A toothed disc is needed to drive one edge of a small robot's plastic link track. It works as a pair with a second toothed disc.

- Drive comes through a 10 mm round coupling with a flat 3.8 mm from its axis. The disc slides over it and must not turn on it.
- Three hexagon pillars, tapped M3 and evenly spaced 10.5 mm from the axis, hold the second disc 26 mm away. The teeth of the two must line up. An M4 screw clamps the second disc to the coupling's end.
- Track: 7.7 mm pitch, round nylon knuckles of 1.8 mm radius. One turn must lay 154 mm.
- The track wraps only 32 degrees of the sprocket, and must not jump when its slack run is loose. Take friction as 0.2.
- The tooth lane in the track is 4.3 mm wide at its narrowest.
- Stall: 0.87 N m on the pair, a 35 N pull, in either direction.
- Dust and grit; 4,000 a year.

The short wrap decides the tooth form. One turn of 154 mm at 7.7 mm pitch means 20 teeth, on a pitch radius of 24.6 mm. Usually two knuckles share the load, and the taut run then pulls about 7 degrees inward. Friction of 0.2 adds 11 degrees of hold, so flanks leaning up to about 18 degrees keep a knuckle down. I use 16.

The seats have a 1.95 mm radius, 0.15 more than the knuckle, and the tips are rounded to 1.2 mm on a 53 mm circle.

At 4,000 a year the disc is laser cut from 2 mm 5052-H32, then tumbled and anodised; the outline needs no cutter or die. If one tooth took the whole 35 N, the round knuckle would bear on its flat flank along a 2 mm line, with 17.5 N on each millimetre. By Hertz, with a contact modulus of 3,400 MPa for dry nylon, the peak is sqrt(17.5 x 3,400 / (pi x 1.8)) = 103 MPa; yield starts at about 1.7 x 80 = 136 MPa. Damp nylon, at 1,400 MPa, sees 66 against 1.7 x 45 = 76 MPa, so it holds too, with less to spare.

The bore is 10.2 mm with a flat at 3.9 mm, which leaves 0.1 mm to slide over the coupling and keys it. The flat alone would let the disc rock about 2 degrees each way; the M4 screw's clamp, through the second disc and the pillars, keeps it still. Tightened to 2 N m, the screw presses with about 2 / (0.2 x 0.004) = 2,500 N; with friction of 0.15 at a mean radius of 3.5 mm on the coupling's end, that holds 2,500 x 0.15 x 0.0035 = 1.3 N m, against 0.87 at stall. An index hole lines up the pair, and three windows lighten the disc.

The model, in CadQuery:

```python
"""Inner sprocket disc."""

from math import cos, hypot, pi, radians, sin, sqrt
import cadquery as cq

SHEET = 2
INDEX_R = 17
INDEX_D = 2.5
WINDOW_ANGLE, WINDOW_R = 62, 1
PILLAR_HOLE = 3.2
TEETH = 20
SPROCKET_D = 53
SPROCKET_PILLAR_R, SPROCKET_WINDOW = 10.5, (13, 19.5)
SEAT_PLAY, FLANK_LEAN, TOOTH_TIP_R = 0.15, 16, 1.2  # up to 18 degrees from the seat's radius, the track's pull keeps a knuckle seated however slack the other run is
COUPLING_D = 10
COUPLING_FLAT = 3.8
COUPLING_PLAY = 0.1
PITCH = 7.7
KNUCKLE_R = 1.8
PITCH_R = PITCH / 2 / sin(pi / TEETH)


def polar(r, angle):
    return (r * cos(radians(angle)), r * sin(radians(angle)))


def disc_openings(pillar_r, window):
    """Three pillar holes, three windows between them, and the index hole that lines up a pair of discs."""
    inner, outer = window
    one = (
        cq.Workplane("XY")
        .moveTo(*polar(inner, -WINDOW_ANGLE / 2))
        .lineTo(*polar(outer, -WINDOW_ANGLE / 2))
        .threePointArc((outer, 0), polar(outer, WINDOW_ANGLE / 2))
        .lineTo(*polar(inner, WINDOW_ANGLE / 2))
        .threePointArc((inner, 0), polar(inner, -WINDOW_ANGLE / 2))
        .close()
        .extrude(SHEET)
        .edges("|Z")
        .fillet(WINDOW_R)
    )
    windows = cq.Workplane("XY").polarArray(0, 60, 360, 3).eachpoint(lambda loc: one.val().moved(loc))
    pillars = cq.Workplane("XY").polarArray(pillar_r, 0, 360, 3).circle(PILLAR_HOLE / 2).extrude(SHEET)
    index = cq.Workplane("XY").center(INDEX_R, 0).circle(INDEX_D / 2).extrude(SHEET)
    return pillars.union(windows).union(index)


def sprocket_blank():
    """Round seats for the track's knuckles, the first on +x, and steep flanks up to rounded tips."""
    seat_r = KNUCKLE_R + SEAT_PLAY
    foot = cq.Vector(*polar(seat_r, 90 + FLANK_LEAN))
    mouth = foot + cq.Vector(*polar(2 * seat_r, FLANK_LEAN))
    gap = (
        cq.Workplane("XY")
        .moveTo(foot.x, foot.y)
        .threePointArc((-seat_r, 0), (foot.x, -foot.y))
        .lineTo(mouth.x, -mouth.y)
        .lineTo(mouth.x, mouth.y)
        .close()
        .extrude(SHEET)
    )
    gaps = cq.Workplane("XY").polarArray(PITCH_R, 0, 360, TEETH).eachpoint(lambda loc: gap.val().moved(loc))
    return (
        cq.Workplane("XY")
        .circle(SPROCKET_D / 2)
        .extrude(SHEET)
        .cut(gaps)
        .edges("|Z")
        .filter(lambda e: hypot(e.Center().x, e.Center().y) > PITCH_R)
        .fillet(TOOTH_TIP_R)
    )


bore_r = COUPLING_D / 2 + COUPLING_PLAY
flat_x = -COUPLING_FLAT - COUPLING_PLAY  # keyed on the coupling's flat
flat_y = sqrt(bore_r**2 - flat_x**2)
bore = (
    cq.Workplane("XY")
    .moveTo(flat_x, -flat_y)
    .threePointArc((bore_r, 0), (flat_x, flat_y))
    .close()
    .extrude(SHEET)
)
disc = sprocket_blank().cut(disc_openings(SPROCKET_PILLAR_R, SPROCKET_WINDOW)).cut(bore)

result = disc
```
